Please design the pinion that turns a 3 t rail turntable, 40 a year. It runs at 6 rpm in an open, greased mesh in a dusty pit.

It drives a ring gear with 139 teeth, module 6, 20° pressure angle and profile shift +0.5, at a centre distance of 489 mm. The tooth gap is set on assembly by moving the drive, to 0.25 to 0.3 mm.

Heights are from the shoulder of the upright output shaft. The shaft is 45 mm k6 and 90 mm long, with a key 14 mm wide and 80 mm long that stands 3.5 mm proud. The ring's teeth lie between 29 and 89 mm. Bolt heads round the shaft reach in to radius 72, up to 11 mm high. A 60 mm washer clamps the pinion from above.

Torque reaches 530 N m in service, both ways. A hard shove on the standing deck makes it 910 N m.

The centre distance gives the tooth count: 6 × (139 + 23) / 2 + 3 = 489, so 23 teeth with a 150 mm tip diameter. The teeth are cut 0.25 mm thin for the gap.

At 910 N m the tooth force is 910 / 0.069 = 13.2 kN, and root bending 13,200 / (60 × 6 × 0.33) = 111 MPa. Slow running in dust asks for hard flanks, so it is 42CrMo4, turned, hobbed and induction hardened.

The toothed part is 66 mm wide and overlaps the ring by 3 mm at each side. Below it, a hub of 80 × 26 mm stands on the shoulder and keeps the teeth above the bolt heads.

Torque that reverses would work a key loose, so the bore is ground to P7, about 0.03 mm under 45 mm, and shrunk on. On the k6 shaft that gives a grip of 0.019 to 0.060 mm, of which the ground surfaces lose about 0.005 mm as they bed in. The loosest fit then has 22 MPa in the hub and 28 MPa under the teeth. At 0.12 friction, less a tenth for the keyway, it carries about 800 N m, which is enough for the 530 N m of service. The key is a back-up: in a shove of 910 N m it may have to help a loose fit, and even alone it would bear only 205 MPa.

The part in CadQuery (millimetres):

```python
"""Pinion. Its hub, at z = 0, stands on the shoulder of the output shaft."""

from math import acos, atan2, cos, degrees, hypot, pi, radians, sin, tan
import cadquery as cq

MODULE, PRESSURE_ANGLE = 6, 20  # the ring is also sold with module 8, which the shop can't hob
LEAD_IN = 1
PINION_TEETH, PINION_W, PINION_BACKLASH, PINION_CHAMFER = 23, 66, 0.25, 2
PINION_D = MODULE * (PINION_TEETH + 2)
HUB_D, HUB_L, PINION_GRIP = 80, 26, 0.03  # the pinion is shrunk on, P7 on k6
PINION_L = HUB_L + PINION_W
SHAFT_D = 45
PINION_BORE = SHAFT_D - PINION_GRIP
KEY_B = 14
KEY_IN_HUB = 3.8


def polar(radius, angle):
    return radius * cos(radians(angle)), radius * sin(radians(angle))


def gear_outline(teeth, tip_d, shift=0, backlash=0, first_tooth=0):
    """Spur teeth as a hob leaves them: involute flanks that run into trochoid roots."""
    pitch_r, alpha, step = MODULE * teeth / 2, radians(PRESSURE_ANGLE), 360 / teeth
    base_r, tip_r, hob_corner = pitch_r * cos(alpha), tip_d / 2, 0.2 * MODULE
    thickness = MODULE * (pi / 2 + 2 * shift * tan(alpha)) - backlash
    corner_depth = MODULE * (1.25 - shift) - hob_corner  # the centre of the hob's corner, under the pitch line
    corner_side = (pi * MODULE - thickness) / 2 - corner_depth * tan(alpha) - hob_corner / cos(alpha)

    def root(normal):
        slide = corner_depth * tan(normal)
        x, y = slide + hob_corner * sin(normal), pitch_r - corner_depth - hob_corner * cos(normal)
        return hypot(x, y), step / 2 - degrees(atan2(x, y) - (slide - corner_side) / pitch_r)

    def involute(r):
        roll = acos(base_r / r)
        return r, degrees(thickness / 2 / pitch_r + tan(alpha) - alpha - tan(roll) + roll)

    flank = [root((pi / 2 - alpha) * k / 6) for k in range(7)]  # radius, and angle from the middle of the tooth
    flank += [involute(flank[6][0] + (tip_r - flank[6][0]) * k / 6) for k in range(1, 7)]
    root_r, root_angle = flank[0]
    outline = cq.Workplane("XY").moveTo(*polar(root_r, first_tooth - root_angle))
    for tooth in range(teeth):
        middle = first_tooth + step * tooth
        rising, falling = ([polar(r, middle + side * angle) for r, angle in flank] for side in (-1, 1))
        outline = (
            outline.spline(rising[1:], includeCurrent=True)
            .threePointArc(polar(tip_r, middle), falling[-1])
            .spline(falling[-2::-1], includeCurrent=True)
            .threePointArc(polar(root_r, middle + step / 2), polar(root_r, middle + step - root_angle))
        )
    return outline.close()


pinion = (
    cq.Workplane("XY", origin=(0, 0, HUB_L))
    .circle(PINION_D / 2)
    .extrude(PINION_W)
    .edges("%CIRCLE")
    .chamfer(PINION_CHAMFER)
    .union(cq.Workplane("XY").circle(HUB_D / 2).extrude(HUB_L))
    .cut(cq.Workplane("XY").circle(PINION_BORE / 2).extrude(PINION_L))
    .faces("<Z or >Z")
    .edges(-cq.selectors.RadiusNthSelector(-1))  # all but the rim of the teeth
    .chamfer(LEAD_IN)
    .intersect(gear_outline(PINION_TEETH, PINION_D, backlash=PINION_BACKLASH).extrude(PINION_L))
    .cut(cq.Workplane("XY").box(SHAFT_D / 2 + KEY_IN_HUB, KEY_B, PINION_L, centered=(False, True, False)))
)

result = pinion
```
